- Where it goes: the free front wheel of a small indoor robot truck. It turns with the wheel, at up to 350 rpm.
- Datum: the inboard face of the inner bearing; distances run outward.
- Two ball bearings of 5 mm bore, with a spacer between their inner rings, fill 0 to 15.8 mm. The part must clamp this stack.
- At the inboard face, the inner ring is 7.2 mm across and the fixed outer ring starts at 7.8 mm.
- Wheel hub: its face sits at 15.8 mm. It has a 5.03 mm pilot bore 5 mm deep, then an M4 thread that ends 15 mm from the face.
- Load: up to 6 N upward and 6 N sideways at the tyre's tread, 39.5 mm from the axis and 27 mm outside the hub's face.
- Builders assemble it without a press, turning it from inboard with a screwdriver.
- Yearly need: 1,000.

Clamping a stack from one side and screwing into a hub at the other calls for a shoulder screw. It is turned from stainless steel 303, which machines freely and needs no plating that would upset the bearing fit; the screwdriver slot is milled.

The journal is 4.98 mm, so the inner rings slide on by hand. The head is 6.5 mm across, which keeps it on the turning inner ring and clear of the fixed outer one.

The journal is 20 mm long and so runs 4.2 mm into the hub's pilot bore. Bending then passes through the full diameter: 6 N × 27 mm + 6 N × 39.5 mm = 399 N mm, or 33 MPa. Carried by the 3 mm thread relief, the same moment would give 150 MPa.

The M4 thread is 7 mm long and ends 13.2 mm inside the hub, short of the bottom of its thread, so the head pulls the stack tight first.

The part in build123d (millimetres):

```python
"""Stub axle. A shoulder screw with a slotted head that bears on the inner ring only; z outward from under the head."""

from build123d import *

SHAFT_D = 5
CHAMFER = 0.4
SEAT_LEAD = 0.2
AXLE_D = SHAFT_D - 0.02  # f7: the inner rings slide on by hand and are clamped
AXLE_JOURNAL, AXLE_L = 20, 29
AXLE_THREAD_D = 4
RELIEF_D = 3
RELIEF_W = 2
AXLE_HEAD_D, AXLE_HEAD_L, AXLE_SLOT_W, AXLE_SLOT_DEPTH = 6.5, 3, 1, 1.2
LOW = (Align.CENTER, Align.CENTER, Align.MIN)
HIGH = (Align.CENTER, Align.CENTER, Align.MAX)

with BuildPart() as axle:
    Cylinder(AXLE_HEAD_D / 2, AXLE_HEAD_L, align=HIGH)
    Cylinder(AXLE_D / 2, AXLE_JOURNAL, align=LOW)
    chamfer(axle.edges().group_by(Axis.Z)[-1], SEAT_LEAD)
    Cylinder(RELIEF_D / 2, AXLE_L, align=LOW)
    with Locations((0, 0, AXLE_JOURNAL + RELIEF_W)):
        Cylinder(AXLE_THREAD_D / 2, AXLE_L - AXLE_JOURNAL - RELIEF_W, align=LOW)
    ends = axle.edges().filter_by(GeomType.CIRCLE).sort_by(Axis.Z)
    chamfer([ends[0], ends[-1]], CHAMFER)
    with Locations((0, 0, -AXLE_HEAD_L)):
        Box(AXLE_HEAD_D + 1, AXLE_SLOT_W, AXLE_SLOT_DEPTH, align=LOW, mode=Mode.SUBTRACT)

result = axle.part
```
